A child holds this key down to speak to a pocket voice tutor, so it must work at 3 N or less and survive 30 N. Taking the centre of its opening in the front face as datum, it fills a round-ended 18.1×9.1 mm hole in a 1.6 mm wall, is held at two 1.2 mm studs at (−11.05, 4.6) and (11.05, −4.6), and clears 3.2 mm screw bosses at (±14.5, −6.5). Behind it, a rubber disc 3 mm across and 1.5 mm thick, about 18 N/mm stiff, must end 0.1 mm short of a switch plunger whose tip is 2.65 mm behind the face; the switch is 5.1 mm square, moves 0.25 mm at 1.6 N, and stands on a board 5.15 mm behind the face. We need 50,000 a year.

The 3 N limit decides the suspension. Two curved ABS arms, 0.95 × 1.1 mm with about 13.7 mm free, add about 1.0 N by the time the switch closes, so the key works at 2.6 N. They also centre the cap and stop rattle.

For the 30 N, two posts stand 3.9 mm either side of the switch's centre, 0.8 mm short of the board. Free play and plunger use 0.35 mm of that; the rubber gives the other 0.45 mm, at 8 N, and then the posts take about 20 N.

The cap is 17.7 × 8.7 mm, about 0.2 mm clear all round, and 0.6 mm proud, with a dish that the thumb finds by feel. A flange 0.8 mm wide behind the wall is the outer stop. A shallow ring centres the rubber. All of it draws front to back, so the key is injection moulded in one piece without slides.

The part in CadQuery (millimetres):

```python
"""Talk key. A dished cap with a raised rim; its flange, stop posts and two spring arms lie behind the wall."""

from math import cos, radians, sin, tan
import cadquery as cq

WALL = 1.6
DRAFT = 1
LEAN = tan(radians(DRAFT))
LEAD_IN = 0.3
ROOT, SINK = 0.4, 0.2  # the fillet at the foot of ribs and bosses, and how far they reach into the wall
LENS_T = 1.5
TAPE_T = 0.2
LEDGE_T = 1
DISPLAY_T = 2.1
DISPLAY_PLAY = 0.05
DISPLAY_CUSHION = (30, 46, 0.3)
POCKET_GAP = 0.15
RECESS_Z = -LENS_T - TAPE_T
LEDGE_Z = RECESS_Z - LEDGE_T
DISPLAY_Z = LEDGE_Z - DISPLAY_PLAY
BOARD_FRONT = DISPLAY_Z - DISPLAY_T - DISPLAY_CUSHION[2]
TALK_OPENING = (18.1, 9.1)
KEY_GAP = 0.2
TALK_RIM, TALK_EDGE, DISH_WIDTH = 0.65, 0.35, 1.2
TALK_PROUD, DISH_DEPTH, KEY_WALL, FLANGE_W, FLANGE_T = 0.6, 0.55, 1.1, 0.8, 1.1
TALK_PAD, PAD_RING, FREE_PLAY = (3, 1.5), (0.9, 0.5), 0.1  # the rubber stem, a spring of about 18 N/mm, and the ring that centres it
STOP_D, STOP_X = 1.4, 3.9  # two stop posts stand close beside the switch, so that a tilted cap switches before they land
TALK_RESERVE = 0.45  # with the switch home the rubber gives this much, at 8 N, until the posts land on the board
ARM_R, ARM_W, ARM_SWEEP, EYE_D, EYE_HOLE, EYE_R = 6.9, 0.95, 125, 3.5, 1.35, 8
TALK_STROKE = 0.25
TALK_HALF = (TALK_OPENING[0] - TALK_OPENING[1]) / 2
TALK_R = TALK_OPENING[1] / 2 - KEY_GAP
TALK_TRAVEL = FREE_PLAY + TALK_STROKE
TALK_CEILING = TALK_PROUD - DISH_DEPTH - KEY_WALL
FLANGE_Z = -WALL - FLANGE_T
EYE = (TALK_HALF + EYE_R * sin(radians(ARM_SWEEP)), EYE_R * cos(radians(ARM_SWEEP)))


def section(plane, points):
    """A closed outline through (u, v) points; (u, v, radius) is reached by an arc, clockwise if the radius is positive."""
    outline = cq.Workplane(plane).moveTo(*points[0])
    for u, v, *radius in points[1:]:
        outline = outline.radiusArc((u, v), radius[0]) if radius else outline.lineTo(u, v)
    return outline.close()


def swept(points, half_x):
    """The solid that an (r, z) section fills as it runs round a line."""
    plane = cq.Plane(origin=(half_x, 0, 0), xDir=(0, -1, 0), normal=(-1, 0, 0))
    end = section(plane, points).revolve(180, (0, 0), (0, 1))
    side = section(plane, points).extrude(2 * half_x)
    half = end.union(side)
    return half.union(half.rotate((0, 0, 0), (0, 0, 1), 180))


def boss(diameter, height):
    """A drafted pillar that hangs from z = 0, with a fillet round its root."""
    root_r = diameter / 2 + height * LEAN
    return section("XZ", [(0, -height), (diameter / 2, -height), (root_r, -ROOT), (root_r + ROOT, 0, ROOT),
                          (root_r + ROOT, SINK), (0, SINK)]).revolve(360, (0, 0), (0, 1))


rim_r, floor, ceiling = TALK_R - TALK_RIM, TALK_PROUD - DISH_DEPTH, TALK_CEILING
top_r, flange_r, room_r = TALK_R - (WALL + TALK_PROUD) * LEAN / 2, TALK_R + FLANGE_W, TALK_R - KEY_WALL
dish_radius = (DISH_WIDTH**2 + DISH_DEPTH**2) / (2 * DISH_DEPTH)
key = swept([(0, floor), (rim_r - DISH_WIDTH, floor), (rim_r, TALK_PROUD, -dish_radius), (top_r - TALK_EDGE, TALK_PROUD),
             (top_r, TALK_PROUD - TALK_EDGE, TALK_EDGE), (TALK_R, -WALL), (flange_r, -WALL), (flange_r + FLANGE_T * LEAN, FLANGE_Z),
             (room_r + WALL * LEAN, FLANGE_Z), (room_r, ceiling - LEAD_IN), (room_r - LEAD_IN, ceiling, -LEAD_IN), (0, ceiling)], TALK_HALF)

# The ring for the rubber stem, and a stop post on each side of it
ring_r = TALK_PAD[0] / 2 + POCKET_GAP / 2
ring = cq.Workplane("XY", origin=(0, 0, ceiling)).circle(ring_r + PAD_RING[0]).circle(ring_r).extrude(-PAD_RING[1])
key = key.union(ring)
post = boss(STOP_D, ceiling - BOARD_FRONT - TALK_TRAVEL - TALK_RESERVE)
for s in (-1, 1):
    key = key.union(post.translate((s * STOP_X, 0, ceiling)))

# Each arm leaves the flange and curves round the cap's end to its eye
outer_r, inner_r = ARM_R + ARM_W / 2, ARM_R - ARM_W / 2
end_x, end_y = sin(radians(ARM_SWEEP)), cos(radians(ARM_SWEEP))
arm = (
    cq.Workplane("XY", origin=(0, 0, FLANGE_Z))
    .moveTo(TALK_HALF - WALL, TALK_R)
    .lineTo(TALK_HALF - WALL, outer_r)
    .lineTo(TALK_HALF, outer_r)
    .radiusArc((TALK_HALF + outer_r * end_x, outer_r * end_y), outer_r)
    .lineTo(TALK_HALF + inner_r * end_x, inner_r * end_y)
    .radiusArc((TALK_HALF, inner_r), -inner_r)
    .lineTo(TALK_HALF, TALK_R)
    .close()
    .extrude(FLANGE_T)
)
eye = cq.Workplane("XY", origin=(*EYE, FLANGE_Z))
arm = arm.union(eye.circle(EYE_D / 2).extrude(FLANGE_T)).cut(eye.circle(EYE_HOLE / 2).extrude(FLANGE_T))
key = key.union(arm).union(arm.rotate((0, 0, 0), (0, 0, 1), 180))

result = key
```
